This is the lens side of a tilting drone camera's housing. The origin is the middle of the tilt axis (x), and the lens looks along -z. It hangs between two fixed arms with their inner faces 39.5 mm apart, and nothing may swing more than 25 mm from the axis, because of the ground. The back half meets it at z = 0.

A 34 x 22 mm camera board has its underside at z = 0 and 1.7 mm screws at x = ±13.4, y = ±9.6. The lens's 7 mm nose ends at z = -16.2. A 23 mm light hood, with a rim 1.2 mm thick and a 19 mm spigot behind it, goes round the lens from the front. At +x a 4 mm motor shaft has flats 3 mm apart in to x = 15.5, then a round end to x = 14.7, and transmits 6 mN·m. At -x a 10 mm bearing lies from x = -18.25 to -15.25. The yearly number is 50,000.

I part the housing through the tilt axis, so shaft and bearing each lie in two half-seats that the mould draws without slides. The material is ABS with 1.2 mm walls, but 0.95 mm where the front face is sunk inside its rim, painted silver.

A box of 38.5 x 26.5 mm leaves 0.5 mm to each arm. From it a 29 mm barrel runs to z = -18.5 and covers the lens nose by 2.3 mm. The barrel's bevelled corner swings at 22.6 mm, inside the 25 mm allowed. At its end a 23.2 mm bore, 1.3 mm deep, takes the hood's rim and sinks it by 0.1 mm; a 19.6 mm opening behind it passes the spigot.

The shaft's slot is 4.1 mm wide and 1.5 mm deep, half the distance between the flats, so the flats carry the torque. Lips with an 8.8 mm opening keep the bearing in place on both sides. Four bosses, tied to the walls by webs, bear the board and take the screws.

Solid blocks under the two seats would be about 5 mm thick under the bearing and 3.7 mm under the shaft, behind 1.2 mm walls. They would leave sink marks in the painted faces and slow the moulding, so both are cored out from the seat down to z = -8.8. Under the bearing, lips and side walls of 0.9 to 1.2 mm stay, with one rib across the middle, 0.8 mm thick at its foot, on which it rests. Under the shaft, side walls of 0.8 to 1.1 mm stay, with a 1 mm wall at the inner end. The flats then rest on about 2 mm of their length and press on the ABS with less than 3 MPa at 6 mN·m.

Bosses left solid below z = -6, where the screws need no hole, would leave sink marks too, and so would webs nearly as wide as the bosses, 3.3 mm. So the holes run on to z = -8.8, the bosses are 3.4 mm across at the top with 0.5° of draft, and the webs are 0.8 mm thick at the foot. This leaves the mould's core at least 0.5 mm of steel between boss and wall. Ribs, lips and boss walls are still 0.8 to 1.2 mm thick where they stand on the 0.95 mm front face, and the usual limit is about 60% of the wall, here 0.6 mm. So faint sink marks may still show there through the paint.

CAD program (build123d, mm):

```python
"""Head front."""

import math
from functools import cache
from build123d import *

WALL = 1.2
DRAFT = 1
SUB = Mode.SUBTRACT
SCREW_PILOT = 1.35
BOSS_D = 3.4
RIB = 0.8  # at its root, to keep sink marks in the painted faces faint
HEAD_W, HEAD_L, HEAD_FRONT, HEAD_BACK, HEAD_R = 38.5, 26.5, 10, 8.5, 2.5
HEAD_RIM = (1.9, 0.25)  # round the sunk front face: width, height
BARREL_D = 29
BARREL_L = 18.5
LENS_RING_D = 23
HEAD_SCREWS = [(sx * 13.4, sy * 9.6) for sx in (-1, 1) for sy in (-1, 1)]
TILT_SHAFT = (4, 3, 15.5)
IDLER_BEARING = (6, 10, 3)
IDLER_LIP = 1
IDLER_LIP_R = IDLER_BEARING[1] / 2 - 0.6  # of the head's wall, which keeps the bearing in


def tan(degrees):
    return math.tan(math.radians(degrees))


def drafted(sketch, z0, z1, draft, mode=Mode.ADD):
    """A plan extruded from z0 up or down to z1, and drawn in by the draft."""
    solid = extrude(sketch, abs(z1 - z0), dir=(0, 0, 1), taper=draft, mode=Mode.PRIVATE)
    add(Pos(0, 0, z0) * (solid if z1 > z0 else solid.mirror(Plane.XY)), mode=mode)


def posts(spots, d, z0, z1, mode=Mode.ADD, draft=DRAFT):
    """Round bosses or cored holes: rooted at z0, d across at their free end z1."""
    high = abs(z1 - z0)
    radii = (d / 2 + high * tan(draft), d / 2)
    with Locations(*[(x, y, (z0 + z1) / 2) for x, y in spots]):
        if draft:
            Cone(*(radii if z1 > z0 else radii[::-1]), high, mode=mode)
        else:
            Cylinder(d / 2, high, mode=mode)


def pads(spots, w, l, z0, z1, mode=Mode.ADD, r=0, draft=DRAFT):
    """Rectangular pads, ribs or windows: w by l at z0, drawn in toward z1."""
    with BuildSketch() as roots:
        with Locations(*spots):
            RectangleRounded(w, l, r) if r else Rectangle(w, l)
    drafted(roots.sketch, z0, z1, draft, mode)


def holes(spots, d, z0, z1):
    posts(spots, d, z0, z1, SUB, draft=0)


def turned(points, axis=Axis.Z, mode=Mode.ADD):
    """A profile revolved about z (points r, z) or about x (points x, r)."""
    with BuildSketch(Plane.XZ if axis == Axis.Z else Plane.XY) as profile:
        Polygon(*points, align=None)
    revolve(profile.sketch, axis, mode=mode)


def middle(span):
    return (span[0] + span[1]) / 2


def length(span):
    return span[1] - span[0]


ORIGIN = [(0, 0)]


@cache
def head_body(side, inset=0):
    """The head's front (side -1), with the lens barrel, or its back (1)."""
    depth, barrel = (HEAD_FRONT if side < 0 else HEAD_BACK) - inset, BARREL_D / 2 - inset
    with BuildPart() as body:
        pads(ORIGIN, HEAD_W - 2 * inset, HEAD_L - 2 * inset, 0, side * depth, r=HEAD_R - inset)
        fillet(body.edges().group_by(Axis.Z)[-1 if side > 0 else 0], (1.4 if side < 0 else 2.2) - inset)
        if side < 0:
            front = 2.1 * inset - BARREL_L
            turned([(0, 0), (barrel, 0), (barrel - 0.3, 1.6 - BARREL_L + 1.2 * inset), (barrel - 1.5 + inset / 2, front), (0, front)])
        else:
            turned([(0, 0), (barrel, 0), (barrel - 0.1, 3.5 - inset / 3), (barrel - 2.6, depth - 1), (0, depth - 1)])
    return body.part


def head_half(side):
    """The shell of one half, with the seats of the motor's shaft (+x) and of the idler bearing (-x)."""
    add(head_body(side))
    add(head_body(side, WALL), mode=SUB)
    edge, (_, outside, width), floor = HEAD_W / 2, IDLER_BEARING, side * ((HEAD_FRONT if side < 0 else HEAD_BACK) - 0.9)
    pads([(middle((TILT_SHAFT[2], edge - 0.9)), 0)], edge - 0.9 - TILT_SHAFT[2], TILT_SHAFT[0] + 2, floor, 0)
    pads([(-edge + 0.9 + (width + IDLER_LIP + 0.2) / 2, 0)], width + IDLER_LIP + 0.2, outside + 2.1, floor, 0, draft=0.6)
    head_seats(side, SUB)


def head_seats(side, mode, past=0.2):
    edge, r, lip = HEAD_W / 2, IDLER_BEARING[1] / 2, IDLER_LIP_R
    near, far = IDLER_LIP - edge, IDLER_LIP + IDLER_BEARING[2] - edge
    pads([(edge - 2.4, 0)], 5.2, TILT_SHAFT[0] + 0.1, 0, side * TILT_SHAFT[1] / 2, mode, draft=0)
    turned([(-edge - past, 0), (-edge - past, lip), (near, lip), (near, r), (far, r), (far, lip), (far + 2, lip), (far + 2, 0)], Axis.X, mode)


def head_cores():
    """Pockets from both seats down to the front wall; the bearing rests on a rib across the middle of its own."""
    edge, (_, outside, width), floor = HEAD_W / 2, IDLER_BEARING, WALL - HEAD_FRONT
    shaft = (TILT_SHAFT[2] + 1.1, edge - WALL)  # the flats rest on the walls at its two ends
    pads([(middle(shaft), 0)], length(shaft), TILT_SHAFT[0], 0, floor, SUB, draft=0.5)
    rib = RIB + 2 * floor * tan(0.5)  # at the seam
    w, x = (width - 0.1 - rib) / 2, IDLER_LIP + width / 2 - edge
    pads([(x + way * (w + rib) / 2, 0) for way in (-1, 1)], w, outside + 0.2, 0, floor, SUB, draft=0.5)


def head_bosses(d, z0, z1):
    """Four bosses, each tied to the wall beside it."""
    web = (HEAD_SCREWS[-1][1], HEAD_L / 2 - 0.9)
    posts(HEAD_SCREWS, d, z0, z1, draft=0.5)
    pads([(x, math.copysign(middle(web), y)) for x, y in HEAD_SCREWS], RIB, length(web), z0, z1, draft=0.5)


with BuildPart() as head:
    head_half(-1)
    head_cores()
    with BuildSketch(Plane.XY.offset(-HEAD_FRONT)):
        RectangleRounded(HEAD_W - 2 * HEAD_RIM[0], HEAD_L - 2 * HEAD_RIM[0], 1)
        Circle(BARREL_D / 2 - 0.1, mode=SUB)
    extrude(amount=HEAD_RIM[1], mode=SUB)
    holes(ORIGIN, LENS_RING_D + 0.2, -BARREL_L, 1.3 - BARREL_L)
    holes(ORIGIN, LENS_RING_D - 3.4, -BARREL_L, 3 - BARREL_L)
    head_bosses(BOSS_D, WALL / 2 - HEAD_FRONT, 0)
    holes(HEAD_SCREWS, SCREW_PILOT, 0, WALL - HEAD_FRONT)  # deeper than the screws, so that no boss is solid at its foot

result = head.part
```
